- Locks a hand-turned spindle at 24 equal places, and clamps the bearing's inner ring. Depths run from its bearing side.
- Plunger: a cone with 15 degree flanks, 4.5 mm across at its tip. Its axis is 3.5 mm deep, at 135 degrees when the spindle stands at zero. Seated, the tip stands at 36.5 mm radius; parked, at 40 mm.
- Spacer to press on: 50.3 to 56 mm diameter.
- Spindle's end: 49.995 mm across, reaching 1.8 mm in; six M4 threads on a 41 mm circle, a 4 mm dowel at 210 degrees.
- Dial: seats 9 mm deep, on a 66 mm recess 1.2 mm deep; four M5 x 12 screws on a 58 mm circle at 30, 90, 150 and 270 degrees.
- Work of 30 mm passes through.
- Room: 80 mm bore.
- Torque: 6.2 N m. Oil and some grit.
- 300 a year; the lock should repeat within 1 arc minute.

Repeating within an arc minute means that the plunger must touch flanks and nothing else. Each gap has the plunger's own 15 degree slope, and its root lies at 34.5 mm radius, 2 mm below the seated tip. The root is rounded to 2 mm.

The ring is 78 mm across. That gives the nose 2.5 mm of flank, leaves a parked nose 1 mm clear, and leaves 1 mm to the bore around it. The toothed part is 7.5 mm thick. Behind it a 65.97 mm spigot centres the dial and stays inside the gaps' roots, so cutter and wheel run straight through.

It is turned from tool steel O1, drilled, gashed and hardened, then its seats, faces and flanks are ground. A 50 mm register, 2 mm deep, centres it on the spindle and leaves 0.2 mm of air behind the spindle's end, so the six M4 screws press the ring onto the spacer. Their heads sink 4.5 mm, below the dial's seat.

CAD program (build123d, mm):

```python
"""Index ring."""

from math import cos, radians, sin, tan
from build123d import *

M2 = 2
M3 = 3
M4 = 4
M5 = 5
M8 = 8
CLEAR = {M2: 2.4, M3: 3.4, M4: 4.5, M5: 5.5, M8: 9}  # ISO 273 medium
CBORE = {M4: 8, M5: 9.5, M8: 14}
PLAY = 0.03
BRG_D = 50
BORE = 30.2
INDEX_D, INDEX_T, TEETH, TEETH_W, GAP_DEPTH, GAP_R = 78, 9, 24, 7.5, 4.5, 2
REGISTER, SPIGOT_D = 2, 66  # the register is a push fit on the journal's end
INDEX_CIRCLE, INDEX_SCREWS, INDEX_DOWEL = 41, range(0, 360, 60), 210
INDEX_CBORE = 4.5
KEY_D = 4
DIAL_CIRCLE = 58
DIAL_SCREWS = (30, 90, 150, 270)
NOSE_D = 4.5
NOSE_ANGLE = 15
NOSE_R = 36.5


def polar(r, angle):
    return r * cos(radians(angle)), r * sin(radians(angle))


def on_circle(d, angles):
    return [polar(d / 2, a) for a in angles]


def half_section(*points):
    """The section of a turned piece, from (radius, z) corners."""
    with BuildSketch(Plane.XZ) as section:
        with BuildLine():
            Polyline(*points, close=True)
        make_face()
    return section.sketch


def nose_radius(r):
    return NOSE_D / 2 + (r - NOSE_R) * tan(radians(NOSE_ANGLE))


def index_gap():
    """One gap; its flanks lie on the plunger's nose, which stays clear of the root."""
    root, mouth = INDEX_D / 2 - GAP_DEPTH, INDEX_D / 2 + GAP_DEPTH
    with BuildSketch() as gap:
        Polygon((root, nose_radius(root)), (root, -nose_radius(root)), (mouth, -nose_radius(mouth)),
                (mouth, nose_radius(mouth)), align=None)
        fillet(gap.vertices().group_by(Axis.X)[0], GAP_R)
    return gap.sketch


with BuildPart() as ring:
    revolve(half_section(
        (BRG_D / 2, 0), (INDEX_D / 2, 0), (INDEX_D / 2, TEETH_W), ((SPIGOT_D - PLAY) / 2, TEETH_W),
        ((SPIGOT_D - PLAY) / 2, INDEX_T), (BORE / 2, INDEX_T), (BORE / 2, REGISTER), (BRG_D / 2, REGISTER)), Axis.Z)
    gap = index_gap()
    with BuildSketch():
        with PolarLocations(0, TEETH):
            add(gap)
    extrude(amount=TEETH_W, mode=Mode.SUBTRACT)
    with Locations((0, 0, INDEX_T)):
        with Locations(*on_circle(INDEX_CIRCLE, INDEX_SCREWS)):
            CounterBoreHole(CLEAR[M4] / 2, CBORE[M4] / 2, INDEX_CBORE)
        with Locations(*on_circle(DIAL_CIRCLE, DIAL_SCREWS)):
            Hole(M5 / 2)
        with Locations(polar(INDEX_CIRCLE / 2, INDEX_DOWEL)):
            Hole((KEY_D + PLAY) / 2)

result = ring.part
```
